We need 600 rear covers a year for the cabinet of a steam autoclave, which must let warm air out near the top, keep fingers off mains wiring, stand wiping with ethanol and come off for service. Heights are from the floor and widths from the cabinet's centre line: the deck's skirt hangs outside the cover down to 756 mm, with the deck's underside at 773.5 and M4 screws through the skirt at 764 mm, at 0 and ±205; the side panels end at ±215; and the base's rear wall, which lies against the cover's inner face, ends at 186 mm and has pilot holes for 3.5 mm screws at ±140, 178 mm up. Two hose barbs at 140 mm and a thermostat reset at 120 mm have to stay reachable with the cabinet closed.

One sheet of 1 mm stainless 304, laser cut and bent, does this without tooling. It runs from 170 to 771 mm above the floor. The lower edge overlaps the base wall by 16 mm yet stays above the barbs and the reset, so the panel comes off with the hoses still connected. The upper edge slips up behind the skirt and stops 2.5 mm under the deck.

The panel is 428 mm wide, which leaves a 1 mm seam on each side. Both long edges turn inward by 12 mm, because a flat 1 mm sheet 600 mm tall would drum and bow.

Twelve upright slots, 31 x 6 mm, sit just below the skirt, where warm air collects. At 6 mm wide they keep a finger out.

The three upper holes, 5.4 mm, take hardened M4 clinch nuts, the kind sold for stainless sheet, since 1 mm of sheet is too thin to tap and common nuts are too soft to bite into 304. They stay 4 mm clear of the bends. Two 4.5 mm holes at the bottom pass the screws into the base.

Left as the laser cuts them, the lower edge and the slots can cut a hand that wipes the panel or takes it off. So the outline and the slots get a 0.25 mm edge break on both faces, made while the blank is flat; the clinch nuts' holes stay sharp, as the nuts need their full edge. The two screw holes stay plain under their screws' heads.

The part in OpenSCAD (millimetres):

```openscad
// Back panel.

$fn = 96;

PANEL_Z = 60;
PANEL_TOP = 771;
PANEL_T = 1;
SEAM_X = 214;
LIP = 12;
VENTS = 12;
VENT_PITCH = 30;
VENT_L = 31;
VENT_W = 6;
VENT_Z = 732;
SCREW_Z = 764;
FRONT_SCREWS = [-205, 0, 205];
CLEAR = 4.5;
CLINCH = 5.4;
EDGE_BREAK = 0.25;  // outline and slots, on both faces; the round holes stay sharp
HEM_SCREW = 140;
BACK_Z = 170;
BACK_SCREW_Z = 178;
eps = 0.01;

// Drills the sheet along y at points given as [x, z].
module holes(places, d) {
    for (p = places)
        translate([p[0], 0, p[1]])
            rotate([90, 0, 0])
                cylinder(d = d, h = 4 * PANEL_T, center = true);
}

// A block from y = 0 up to rise, its two lower corners rounded.
module trough(width, rise, r) {
    hull() {
        for (s = [-1, 1])
            translate([s * (width / 2 - r), r])
                circle(r);
        translate([-width / 2, r])
            square([width, rise - r]);
    }
}

// Cuts a convex outline through a piece centred on z = 0, and breaks the edges at both ends of the cut.
module broken_cut(thick) {
    linear_extrude(thick + 2 * eps, center = true)
        children();
    for (s = [-1, 1])
        hull() {
            translate([0, 0, s * (thick / 2 - EDGE_BREAK)])
                linear_extrude(eps, center = true)
                    children();
            translate([0, 0, s * thick / 2])
                linear_extrude(eps, center = true)
                    offset(delta = EDGE_BREAK)
                        children();
        }
}

// The sheet with a square bend and a lip on either side, its outline broken on both faces.
module channel(width, rise, t, high) {
    e = EDGE_BREAK;
    difference() {
        hull() {
            translate([0, e, 0])
                linear_extrude(high)
                    trough(width - 2 * e, rise - e, 2 * t - e);
            translate([0, 0, e])
                linear_extrude(high - 2 * e)
                    trough(width, rise - e, 2 * t);
        }
        translate([0, t, high / 2])
            broken_cut(high)
                trough(width - 2 * t, rise - t + eps, t);
        // the inner side of the lips' free edges
        translate([0, 0, -eps])
            linear_extrude(high + 2 * eps)
                hull() {
                    translate([0, rise - e])
                        square([width - 2 * t, eps], center = true);
                    translate([0, rise])
                        square([width - 2 * t + 2 * e, eps], center = true);
                }
    }
}

module vent() {
    translate([0, PANEL_T / 2, 0])
        rotate([90, 0, 0])
            broken_cut(PANEL_T)
                hull()
                    for (s = [-1, 1])
                        translate([0, s * (VENT_L - VENT_W) / 2])
                            circle(d = VENT_W);
}

// Outer face on y = 0, lips toward +y, z from the cabinet's lower edge, which is PANEL_Z above the floor.
module vented_panel(bottom) {
    high = PANEL_TOP - PANEL_Z - bottom;
    difference() {
        translate([0, 0, bottom])
            channel(2 * SEAM_X, LIP, PANEL_T, high);
        for (i = [0 : VENTS - 1])
            translate([(i - (VENTS - 1) / 2) * VENT_PITCH, 0, VENT_Z - PANEL_Z])
                vent();
        holes([for (x = FRONT_SCREWS) [x, SCREW_Z - PANEL_Z]], CLINCH);
    }
}

difference() {
    vented_panel(BACK_Z - PANEL_Z);
    holes([for (s = [-1, 1]) [s * HEM_SCREW, BACK_SCREW_Z - PANEL_Z]], CLEAR);
}
```
